Needed: 190,000 a year, 38 for each bearing.

- Job: keep neighbouring rollers of a small crossed roller bearing from rubbing, and keep them square in the track.
- Rollers: 3.5 mm across. The axes of two neighbours cross at 90° and stand 4.36 mm apart on their shortest line, with this part between them.
- Track: a passage 3.5 mm square, bent round a 53 mm circle.
- Closed up, the full train of 38 rollers and 38 of these must keep 0.5 to 1 mm of slack in all, so that the last one can be put in. No piece may turn over in that slack.
- Load: only the push of one roller on the next, at up to 50 turns of the train a minute.
- Surroundings: lithium grease, steel on all sides.

Light load, grease and 190,000 pieces a year point to injection moulding, in PA6, which slides well on steel.

The part is a disc 3 mm across and 2 mm long, which passes along the 3.5 mm track. Each end has a saddle of 1.8 mm radius, 0.05 mm more than the roller's. The two saddles lie at 90° to each other, like the rollers. The mould parts through the middle of the web, so each half forms one saddle and needs no slide.

The web between the saddles is 0.84 mm. Each gap is 4.36 − 3.5 = 0.86 mm, and 38 small differences add up to 0.83 mm of slack. To turn over, a spacer would have to leave both saddles, which are 0.58 mm deep each: 1.16 mm, more than the slack. Because 0.01 mm on the web changes the slack by 0.38 mm, spacers are sorted by web.

A 1 mm hole through the web keeps grease between the rollers.

The model, in CadQuery:

```python
"""Spacer. A saddle for each of two crossed rollers, and a hole that keeps grease."""

import cadquery as cq

ROLLER_D = 3.5
SPACER_D, SPACER_L, SPACER_WEB = 3, 2, 0.84
SPACER_HOLE_D, SPACER_PLAY = 1, 0.05

seat_r = ROLLER_D / 2 + SPACER_PLAY
spacer = cq.Workplane("XY").circle(SPACER_D / 2).extrude(SPACER_L / 2, both=True)
for side, plane in ((1, "XZ"), (-1, "YZ")):
    saddle = (
        cq.Workplane(plane)
        .center(0, side * (SPACER_WEB / 2 + seat_r))
        .circle(seat_r)
        .extrude(SPACER_D, both=True)
    )
    spacer = spacer.cut(saddle)
spacer = spacer.cut(
    cq.Workplane("XY").circle(SPACER_HOLE_D / 2).extrude(SPACER_L, both=True)
)

result = spacer
```
